- Job: lock a drone's folding arm in its flying position by hand, without play, and release it again.
- Datum: on the tube's axis, above the hinge; x outward; mm.
- The arm's tube, 25 across, lies in a fixed hood that is open below. The hood is 30 across and carries four turns of right-hand thread, centred at x 19.5 to 31.5 on top: 33 over the crests, pitch 4, 60° trapezoid, crest 1 wide.
- The hood's tip tapers from 30 at x 46 to 28 at x 50. A collar at x 16 limits travel inward.
- Released, the part stays on the tube and slides outward at least 50.
- Load: the 0.5 kg arm at three times its weight, up to 363 from the hinge.
- It must not unscrew through vibration. Used with gloves, in rain and dust.
- 18,000 a year.

Play in the lock is magnified about seven times at the arm's end, so a thread alone won't do. Behind it the bore has a cone that rides up the hood's taper and lifts the tube against the hood's roof. The cone meets the taper 1.5 mm short of the collar. There the tube still has 0.12 mm to rise: 0.1 in the tail's bore and 0.02 under the roof. At a slope of 1 in 4 that takes about 0.5 mm more, so the sleeve is tight about 1 mm short of the collar, which leaves travel for wear.

The load is about 14.7 N × 363 mm = 5.3 N m, or 100 N where the tail, bored 25.2 mm, holds the tube. Glass-filled nylon is ample.

A groove 27.5 mm across in the tail takes a 25 × 1.5 O-ring. It grips the tube and resists unscrewing.

No plain core can release that groove, so the blank is moulded on a tapered core. Groove, cone and thread are then cut in one chucking and stay concentric. The thread has 0.3 mm of play for dust.

Outside it is 38.5 mm across and 47 mm long, with six sunk, ribbed pads for gloved fingers.

CAD program (build123d, mm):

```python
"""Lock sleeve. Its x runs outward from its mouth, which is drawn at the brief's x = 17.5; COLLAR_AT, HOOD_TAPER_AT, HOOD_END and THREAD_AT count from the brief's datum."""

import math
from functools import cache
from build123d import *

UP = (Align.CENTER, Align.CENTER, Align.MIN)
CUT = Mode.SUBTRACT
DRAFT = 1
COLLAR_AT = 16
HOOD_D = 30
HOOD_TIP_D = 28
HOOD_TAPER_AT = 46
HOOD_END = 50
THREAD_D, THREAD_PITCH, THREAD_CREST, THREAD_AT, THREAD_TURNS = 33, 4, 1, 19.5, 4  # 60 degree trapezoid, right hand
THREAD_PLAY = 0.3
SLEEVE_D, SLEEVE_TAIL_D, SLEEVE_L, SLEEVE_GRIP, SLEEVE_CONE, SLEEVE_BAND = 38.5, 31.5, 47, 28, 36, 40
GRIPS, GRIP_AT, GRIP_W, GRIP_DEEP, GRIP_RIBS, GRIP_RIB_ANGLE = 6, 4.5, 14, 0.5, 4, 8.5  # sunk, finely ribbed pads round the sleeve
SLEEVE_RESERVE = 1.5
SLEEVE_AT = COLLAR_AT + SLEEVE_RESERVE
SLEEVE_BORE = 25.2  # in the tail, behind the thread and the cone
RELIEF_AT, RELIEF_END = 17.5, 23.5  # thread run-out, as the thread is cut and not moulded
RING_GROOVE_D = 27.5
RING_GROOVE_W = 2
RING_AT = 41.5


def drafted(sketch, amount, angle=DRAFT):
    """Prisms on the sketch's faces, whose sides lean in by angle."""
    prisms = []
    for face in sketch.faces():
        pull = face.normal_at() * math.copysign(1, amount)
        prism = Solid.extrude(face, pull * abs(amount))
        sides = prism.faces().filter_by(lambda f: abs(f.normal_at().dot(pull)) < 0.01)
        prisms.append(prism.draft(sides, Plane(face.center(), z_dir=pull), angle))
    return Part(prisms)


def thread_turn(radius, crest, depth, start, sweep_angle):
    """One run of the lock thread about x: its crest at radius, its middle at x = start where it is on top."""
    flank = depth * math.tan(math.radians(30))
    with BuildPart() as turn:
        with BuildLine() as path:
            Helix(THREAD_PITCH, THREAD_PITCH * sweep_angle / 360, radius)
        with BuildSketch(Plane.XZ):
            Polygon((radius - depth, -crest / 2 - flank), (radius, -crest / 2), (radius, crest / 2), (radius - depth, crest / 2 + flank), align=None)
        sweep(path=path.line, is_frenet=True)
    on_top = Plane((start, 0, 0), x_dir=(0, 0, 1), z_dir=(1, 0, 0)).location
    return on_top * Pos(0, 0, -THREAD_PITCH * sweep_angle / 720) * Rot(0, 0, -sweep_angle / 2) * turn.part


def sleeve_outside():
    r, tail, fall = SLEEVE_D / 2, SLEEVE_TAIL_D / 2, 0.4 / SLEEVE_GRIP
    floor = r - GRIP_DEEP - fall * GRIP_AT
    with BuildPart() as pads:
        with BuildSketch(Plane.XY.offset(GRIP_AT), mode=Mode.PRIVATE) as ends:
            with PolarLocations(r, GRIPS):
                Rectangle(8, GRIP_W)
        add(drafted(ends.sketch, SLEEVE_CONE, -DRAFT))
        with Locations((0, 0, GRIP_AT)):
            Cone(floor, floor - fall * SLEEVE_CONE, SLEEVE_CONE, align=UP, mode=CUT)
            for turn in (360 / GRIPS * k + GRIP_RIB_ANGLE * (i - (GRIP_RIBS - 1) / 2) for k in range(GRIPS) for i in range(GRIP_RIBS)):
                with Locations(Rot(0, 0, turn) * Pos(floor - 0.5, 0, -1) * Rot(0, -math.degrees(fall), 0)):
                    Cone(0.9, 0.8, SLEEVE_CONE, align=UP, mode=CUT)
    with BuildPart() as part:
        with BuildSketch():
            Polygon((0, 0), (SLEEVE_L, 0), (SLEEVE_L, tail - 0.9), (SLEEVE_L - 0.6, tail - 0.3), (SLEEVE_BAND + 0.3, tail - 0.2), (SLEEVE_BAND, tail + 0.2), (SLEEVE_CONE, tail + 0.4),
                    (SLEEVE_GRIP, r - fall * SLEEVE_GRIP), (0, r), align=None)
        revolve(axis=Axis.X)
        add(Rot(0, 90, 0) * pads.part, mode=CUT)
    return part.part


def sleeve_bore():
    """Along the sleeve from its mouth, and radius. The cone rides up the hood's tip, so that the sleeve's tail lifts the tube hard against the hood's roof."""
    minor, major, tip = HOOD_D / 2 + THREAD_PLAY, THREAD_D / 2 + THREAD_PLAY, HOOD_END - SLEEVE_AT
    slope, beyond = (HOOD_D - HOOD_TIP_D) / 2 / (HOOD_END - HOOD_TAPER_AT), SLEEVE_RESERVE + 0.5
    return [(0, major + 0.2), (major + 0.2 - minor, minor), (HOOD_TAPER_AT - SLEEVE_AT - THREAD_PLAY / slope, minor),
            (tip + beyond, HOOD_TIP_D / 2 - slope * beyond), (tip + beyond + 1, SLEEVE_BORE / 2), (SLEEVE_L, SLEEVE_BORE / 2)]


@cache
def make_sleeve():
    major = THREAD_D / 2 + THREAD_PLAY
    with BuildPart() as sleeve:
        add(sleeve_outside())
        with BuildSketch():
            Polygon((0, 0), (SLEEVE_L, 0), *sleeve_bore()[::-1], align=None)
            with Locations((RELIEF_AT, 0)):
                Rectangle(RELIEF_END - RELIEF_AT, major + 0.05, align=Align.MIN)
            with Locations((RING_AT, 0)):
                Rectangle(RING_GROOVE_W, RING_GROOVE_D / 2, align=(Align.CENTER, Align.MIN))
        revolve(axis=Axis.X, mode=CUT)
        for k in range(-1, THREAD_TURNS + 1):
            add(thread_turn(major, THREAD_CREST + THREAD_PLAY, 1.8, THREAD_AT - SLEEVE_AT + k * THREAD_PITCH, 360), mode=CUT)
    return sleeve.part


result = make_sleeve()
```
